Background: the shaft of a 150 W servomotor, 30,000 a year. Stations are from the mounting face, rearward positive.

- Output: 8 h6 out to -25, keyway for a 3 x 3 x 14 key, M3 thread 6 mm deep in the tip.
- Front bearing: bore 8, from 0.3 to 7.3, held both ways.
- Rotor: two cores with 9 H5 bores, 11.5 to 49.5, between loose rings 2 mm thick.
- Rear bearing: bore 6, from 54.6 to 60.6, pushed forward by a spring.
- Past it, a 7 mm hole in the housing.
- Encoder hub: bore 5 H6 from 63.7, closed at 67.7, with a set screw at 65.9. The hub is placed by a gauge.
- Loads: 78 N across at -20, 54 N thrust either way, 1.67 N m peak, 6000 rpm.
- Run-out at the output 0.02 mm.

One collar, 11 mm across from 7.3 to 9.5, does two jobs: the front bearing stops against its front, the rotor against its rear. Behind it the diameters only fall (9, 8.8, 6, 5 mm), so cores, rings and rear bearing slide on from the rear. A groove 7.6 mm in diameter takes a snap ring ahead of the front bearing.

At that groove the belt bends the shaft with 78 x 20.3 / 43 = 37 MPa, which C45 bears without hardening. The peak torque presses the key's side with about 20 MPa.

It is turned from bar, milled, and ground between centres so that the seats run true to each other. The rear end has its own centre; at the tip the M3 hole's mouth serves. Left plain, it would bear only on a sharp edge that the thread breaks, so it has a 60-degree countersink 3.8 mm across, whose outer 0.4 mm all round is clear of the thread. That leaves 0.3 mm to the keyway's floor. The core seat is 9.015 mm at most, for a light press fit.

The keyway is open at the tip. The stub for the hub ends at 67.3, short of the hub's closed end, and its shoulder lies 0.5 mm ahead of the hub, so the gauge decides. A 0.4 mm flat takes the set screw.

The part in CadQuery (millimetres):

```python
"""Shaft. The keyway looks along +X; so does the flat for the encoder hub's set screw.
Z points to the rear from the tip, which is 25 mm ahead of the mounting face; sizes named *_AT are stations from that face."""

from math import radians, tan
import cadquery as cq

LEAD_IN = 0.3
PITCH = {2: 0.4, 2.5: 0.45, 3: 0.5}  # metric coarse threads
FRONT_BEARING = (8, 22, 7, 12.5)
FRONT_BEARING_AT = 0.3
REAR_BEARING, REAR_BEARING_AT = (6, 19, 6, 10.2), 54.6  # 626
SNAP_GROOVE_D = 7.6
SNAP_GROOVE_W = 0.9
SHAFT_D = 8
SHAFT_OUT = 25
KEYWAY_W = 3
KEYWAY_DEPTH = 1.8
KEY_L = 14
END_THREAD, END_THREAD_DEPTH, TIP_CHAMFER = 3, 6, 0.4
TIP_CENTRE_D = 3.8  # 60-degree countersink in the thread's mouth, for grinding between centres; the keyway's floor leaves no room for more
COLLAR_D, CORE_SEAT_D, CORE_PRESS, SHOULDER_D = 11, 9, 0.015, 8.8
STUB_D, STUB_PLAY, STUB_AT, STUB_END_AT, STUB_FLAT, CENTRE_DEPTH = 5, 0.02, 63.2, 67.3, 0.4, 1.4
ROW_AT = 11.5
ROW_L = 19
RING_T = 2
HUB_AT = 63.7
SET_SCREW_Z = 2.2
COLLAR_AT = FRONT_BEARING_AT + FRONT_BEARING[2]
ROTOR_AT, ROTOR_END_AT = ROW_AT - RING_T, ROW_AT + 2 * ROW_L + RING_T


def slope(length, angle):
    return length * tan(radians(angle))


def turned(*points):
    """A half section of (radius, z) points, revolved about Z."""
    return cq.Workplane("XZ").polyline(points).close().revolve(360, (0, 0, 0), (0, 1, 0))


def drill_depth(d, depth):
    """How deep a blind hole is drilled for a thread of this depth."""
    return depth + 1.5 * PITCH[d] + 0.1


def tapped_hole(d, depth):
    """A blind thread below z = 0, on its drilled hole."""
    core, deep = (d - PITCH[d]) / 2, drill_depth(d, depth)
    return turned((0, 0), (d / 2, 0), (d / 2, -depth), (core, -depth), (core, -deep), (0, -deep - slope(core, 20)))


def shaft_profile():
    """(radius, z) from the tip to the rear end."""
    out, core, rear, stub = SHAFT_D / 2, (CORE_SEAT_D + CORE_PRESS) / 2, REAR_BEARING[0] / 2, (STUB_D - STUB_PLAY) / 2
    groove = FRONT_BEARING_AT - SNAP_GROOVE_W
    stations = [(out - TIP_CHAMFER, -SHAFT_OUT), (out, TIP_CHAMFER - SHAFT_OUT), (out, groove), (SNAP_GROOVE_D / 2, groove), (SNAP_GROOVE_D / 2, FRONT_BEARING_AT), (out, FRONT_BEARING_AT),
                (out, COLLAR_AT), (COLLAR_D / 2, COLLAR_AT), (COLLAR_D / 2, ROTOR_AT), (core, ROTOR_AT), (core, ROTOR_END_AT), (SHOULDER_D / 2, ROTOR_END_AT + 0.5),
                (SHOULDER_D / 2, REAR_BEARING_AT), (rear, REAR_BEARING_AT), (rear, STUB_AT - 0.6), (rear - 0.2, STUB_AT), (stub, STUB_AT), (stub, STUB_END_AT - LEAD_IN), (stub - LEAD_IN, STUB_END_AT)]
    return [(r, at + SHAFT_OUT) for r, at in stations]


length = SHAFT_OUT + STUB_END_AT
keyway = (
    cq.Workplane("YZ")
    .workplane(offset=SHAFT_D / 2 - KEYWAY_DEPTH)
    .slot2D(2 * KEY_L + KEYWAY_W, KEYWAY_W, 90)
    .extrude(KEYWAY_W)
)
flat = (
    cq.Workplane("XY")
    .box(STUB_D, STUB_D, STUB_D, centered=(False, True, False))
    .translate((STUB_D / 2 - STUB_FLAT, 0, SHAFT_OUT + HUB_AT + SET_SCREW_Z - 1.5))
)
shaft = (
    turned((0, 0), *shaft_profile(), (slope(CENTRE_DEPTH, 30), length), (0, length - CENTRE_DEPTH))
    .cut(tapped_hole(END_THREAD, END_THREAD_DEPTH).rotate((0, 0, 0), (1, 0, 0), 180))
    .cut(turned((0, 0), (TIP_CENTRE_D / 2, 0), (0, slope(TIP_CENTRE_D / 2, 60))))
    .cut(keyway)
    .cut(flat)
)

result = shaft
```
